- The arm carries an objective barrel up and down on a lead screw, from -1 to +11 mm.
- Datum: optical axis at (0, 0); z = 0 is the arm's underside at zero focus; mm.
- Barrel: 24.04 diameter where it is pressed in.
- Lead nut at (-18, 46): body 10.2, flange 22 on top, M3 threads 8 to each side in x.
- Fixed guide post, 8 diameter, at (-49, 22); it stops the arm from turning and ends the upper stroke with a 12 mm shoulder.
- Sensor flag: a 6 mm pin at (16, 63).
- Lower stop: a fixed bush, 32 across, round the axis.
- A turning disc of radius 70, centred at (0, -45), has its underside at z = 18. A fixed pillar of radius 7 stands at (-26, 74).
- The screw can push 245 N against either stop.
- Dark, dry, 15 to 35 °C; 200 a year.

At full height the arm's underside is at z = 11, so 7 mm is left below the disc. The arm is 6 mm thick and passes with 1 mm to spare.

It is milled from 6061 aluminium and anodised black, because it moves beside the light path. The five-cornered outline joins barrel, nut, guide and flag, and stays about 5 mm short of the pillar.

The barrel's bore is 24 mm, a 0.04 mm press. The guide hole is 8.2 mm: 0.1 mm of play a side at 54 mm from the axis hardly turns the arm. The nut's body passes through a 10.5 mm hole, and its screws come from below.

Against a stop, 245 N acts about 33 mm from the contact, 8.1 N m. Even if all of that fell on the 24 mm of metal beside the barrel's bore, the stress would be 8100 / (24 x 6² / 6) = 56 MPa, far below yield.

The part in build123d (millimetres):

```python
"""Focus arm."""

from build123d import *

UP = (0, 0, 1)
RIGHT = (1, 0, 0)
BACK = (0, 1, 0)
SIDES, CUT = (-1, 1), Mode.SUBTRACT
CLEAR, TIGHT = {3: 3.4, 4: 4.5, 5: 5.5}, 0.02  # holes for pressed pins and bushes are reamed TIGHT under size


def grid(x, y, dx, dy):
    """The points dx and dy to each side of (x, y)."""
    return sorted({(x + i * dx, y + j * dy) for i in SIDES for j in SIDES})


PLATE = 8
READ_Y = 150
FOCUS = (-18, 196)
FOCUS_GUIDE = (-49, 172)
FOCUS_T = 6
FOCUS_SENSOR = (16, 213)


def spots(points, level, way=UP):
    """Places on a face that looks along way, from their two other coordinates."""
    k = [abs(v) for v in way].index(1)
    return [Plane((*p[:k], level, *p[k:]), x_dir=BACK if k == 0 else RIGHT, z_dir=way).location for p in points]


def shifted(points, by):
    return [(x + by[0], y + by[1]) for x, y in points]


def outline(points):
    """A face through corners (x, y) or (x, y, radius)."""
    with BuildSketch(mode=Mode.PRIVATE) as sketch:
        turn = sum(a[0] * b[1] - a[1] * b[0] for a, b in zip(points, points[1:] + points[:1]))
        Polygon(*[p[:2] for p in (points if turn > 0 else points[::-1])], align=None)
        for x, y, radius in (p for p in points if len(p) == 3):
            fillet(sketch.vertices().sort_by_distance((x, y, 0))[0], radius)
    return sketch.face()


def prism(face, low, high, axis="Z", mode=Mode.ADD):
    """Extrudes a face or a list of corners between two levels of an axis."""
    face = outline(face) if isinstance(face, list) else face
    plane, way = {"X": (Plane.YZ.offset(low), RIGHT), "Y": (Plane.XZ.offset(-low), BACK), "Z": (Plane.XY.offset(low), UP)}[axis]
    extrude(plane * face, high - low, dir=way, mode=mode)


def rounds(places, d, depth, mode=Mode.ADD):
    """Cylinders that reach from each place into its face."""
    with Locations(*places):
        Cylinder(d / 2, depth, align=(Align.CENTER, Align.CENTER, Align.MAX), mode=mode)


def holes(places, d, depth):
    rounds(places, d, depth, CUT)


def through(points, d, thickness=PLATE):
    holes(spots(points, thickness), d, thickness)


nut, guide, flag = shifted([FOCUS, FOCUS_GUIDE, FOCUS_SENSOR], (0, -READ_Y))
with BuildPart() as arm:
    prism([(18, -18, 12), (24, 72, 7), (-32, 60, 10), (-62, 23, 8), (-16, -18, 12)], 0, FOCUS_T)
    through([(0, 0)], 24, FOCUS_T)
    through([nut], 10.5, FOCUS_T)
    through(grid(*nut, 8, 0), CLEAR[3], FOCUS_T)
    through([guide], 8.2, FOCUS_T)
    through([flag], 6 - TIGHT, FOCUS_T)

result = arm.part
```
